This bar ties the two uprights of a folding treadmill together. Datum is the middle of the machine. The uprights' inner flanks are 262 mm either side, and their spacing may vary by 2 mm a side. Each upright carries a steel channel, open to the rear, 40.6 mm high inside and 16 mm deep. Your bar lies in both channels and is held by an M8 bolt, front to back, 236 mm either side of the datum. Steel bushes of 14 mm outside diameter, cut to the bar's depth, are available for the bolts.

A bracket 20 mm wide and 40 mm high is welded to the bar's rear face, 216.6 mm to the left. It passes on 930 N from a strut, acting 22 mm off the bar's centre line. Above, a part of the deck sweeps at 135 mm radius about an axis 161 mm over the bar's centre and 6 mm ahead of it. 30,000 a year.

The channels want a bar just under 40.6 mm high, and the offset strut load twists it. A closed tube suits both. I take 20 x 40 x 1.5 mm steel tube with the 40 mm side upright. The strut's 930 x 22 = 20 Nm gives only 20,500 / (2 x 18.5 x 38.5 x 1.5) = 10 MPa in shear.

Its 20 mm depth is 4 mm more than the channels', so the bolts pull the bar against their webs before anything touches the legs. The top is 141 mm from the deck's axis and clears the sweep by 6 mm.

At 516 mm long, the bar leaves 4 mm to each upright, twice the variation in spacing. The two 14.2 mm holes take the bushes, which are welded in and stop the bolts from crushing the 1.5 mm walls. The bar is sawn, drilled in a jig and welded. The welds round the bushes are ground flush, or the bar would sit on them and not on the channels' webs. Then it is powder coated.

CAD program (CadQuery, mm):

```python
"""Connecting bar."""

import cadquery as cq

SIDES = (-1, 1)
wall = 1.5
corner = 2.5
rail_w, rail_h = 20, 40
sleeve_section = (14, 2.9)
bar_half = 258
bar_bolt_x = 236

bore = (
    cq.Workplane("XY")
    .box(2 * bar_half, rail_w - 2 * wall, rail_h - 2 * wall)
    .edges("|X")
    .fillet(corner - wall)
)

bar_holes = (
    cq.Workplane("XZ")
    .pushPoints([(k * bar_bolt_x, 0) for k in SIDES])
    .circle((sleeve_section[0] + 0.2) / 2)
    .extrude(rail_w, both=True)
)

result = (
    cq.Workplane("XY")
    .box(2 * bar_half, rail_w, rail_h)
    .edges("|X")
    .fillet(corner)
    .cut(bore)
    .cut(bar_holes)
)
```
